A mower's cutting deck is a thin steel sheet that carries engine and cutters and hangs from four points. Two cross members under the sheet must keep it from sagging. Design one.

Neighbours, from the deck's centre line:
- Deck sheet above, flat, weldable.
- Side skirts: free room between them to ±600 mm.
- Hanging points directly above the member, at ±503 mm.
- Engine load comes down at ±208 mm: 450 N at each place, doubled by bumps.
- Two channels that hold the cutter spindles, 30 mm deep and 140 mm wide, butt against the member's side at ±295 mm and are welded to it.

Rotating cutter parts pass from 63 mm below the sheet. Wet grass and stones strike everything there. 400 a year.

Bending decides it. Between hanging point and engine load lie 295 mm, so the moment is 0.45 kN × 295 mm = 133 N m, or 266 N m on a bump.

A square tube, 30 × 30 × 2 mm in S235, has a section modulus of about 1.8 cm³. Alone it sees 73 MPa standing and 146 MPa on the bump, below its 235 MPa yield; the deck sheet welded to it helps further. Its 30 mm depth equals the channels', so they meet it over their full height, and 33 mm remain to the rotating parts.

A closed section also keeps its shape where the channels push from one side, and gives wet grass no ledge to build up on. It is stock tube, sawn square to 1058.7 mm, so it runs 26 mm past the middle of each hanging point. Its ends stay open, and grass that gets in must be rinsed out. It needs no holes.

The part in CadQuery (millimetres):

```python
"""Deck beam. It runs along z from one end at z = 0; the deck's centre line crosses it at z = 529.34."""

import cadquery as cq

T_DECK = 2.66
SQUARE = (30, 30, 2, 4)
DECK_Y = 532


def box_section(size):
    w, h, wall, r = size
    return (
        cq.Sketch()
        .rect(w, h)
        .vertices()
        .fillet(r)
        .reset()
        .face(cq.Sketch().rect(w - 2 * wall, h - 2 * wall).vertices().fillet(r - wall), mode="s")
    )


DECK_BEAM_L = 2 * (DECK_Y - T_DECK)
size = SQUARE
length = DECK_BEAM_L

result = cq.Workplane("XY").placeSketch(box_section(size)).extrude(length)
```
